In a survey drone the fuselage hangs from two wing tubes that cross it in sleeves. Two upright webs, 60 mm either side of the centre, tie these sleeves to the deck below and to the frames ahead and behind. Taking the front frame's rear face and the deck's top as datum, the main sleeve, 36.2 mm across, is centred 175.2 mm aft and 67.2 mm up; the rear one, 17.2 mm across, 332.1 mm aft and 61.2 mm up. The frames stand 382 mm apart, and about 95 mm is free above the deck. At 3.8 g the fuselage and its load pull with about 760 N, so design each web for 380 N. Weight matters. The webs sit inside the shell, where the air may be damp. 200 a year.

The load lies in the web's own plane, so a flat sheet is enough. I use 4 mm plywood, laser-cut and varnished but for its glue faces. It is 382 mm long, to bond to both frames, and 92 mm high. That leaves about 6.5 mm of wood above the main sleeve's hole and still fits under the shell.

The holes are 0.16 mm larger than the sleeves, for glue. If the main sleeve took the whole 380 N, the pressure would be 380 / (36.4 x 4) = 2.6 MPa, which plywood bears easily.

Two windows, 110 x 56 and 106 x 62 mm with 14 mm corners, take out about a third of the area to save weight. They leave at least 11 mm of wood beside each sleeve and 15 mm along the top and bottom edges, so the load can still spread to deck and frames.

The part in OpenSCAD (millimetres):

```openscad
/*
Spar web. Ties the carry-through sleeves to the deck and frames.

It is drawn lying flat: x runs aft from the aircraft's nose, y up from the ground. The front frame's rear face is at x = 482, the deck's top at y = 292.
*/

$fn = 96;

BOND = 0.08;
PLY = 4;
FRONT_FRAME_X = 478;
REAR_FRAME_X = 864;
DECK_Z = 288;
WEB_TOP = 384;
WING_X = 569;
WING_Z = 350;
INCIDENCE = 1.2;
MAIN_TUBE = [88, 11, 35, 31];
REAR_TUBE = [245, 8.3, 16, 14];
SLEEVE_PLAY = 0.2;
SLEEVE_WALL = 0.5;
eps = 0.01;

module oblong(width, height, radius, at = [0, 0]) {
    translate(at)
        offset(r = radius)
            square([width - 2 * radius, height - 2 * radius], center = true);
}

// x and z of a line along the inner wing.
function on_wing(u, w) = [
    WING_X + u * cos(INCIDENCE) + w * sin(INCIDENCE),
    WING_Z - u * sin(INCIDENCE) + w * cos(INCIDENCE)
];

function sleeve_d(tube) = tube[2] + SLEEVE_PLAY + 2 * SLEEVE_WALL;

x0 = FRONT_FRAME_X + PLY + BOND;
x1 = REAR_FRAME_X - BOND;
z0 = DECK_Z + PLY;

linear_extrude(height = PLY, center = true)
    difference() {
        translate([x0, z0])
            square([x1 - x0, WEB_TOP - z0]);
        oblong(110, 56, 14, [557, 337]);
        oblong(106, 62, 14, [741, 338]);
        for (tube = [MAIN_TUBE, REAR_TUBE])
            translate(on_wing(tube[0], tube[1]))
                circle(r = sleeve_d(tube) / 2 + BOND);
    }
```
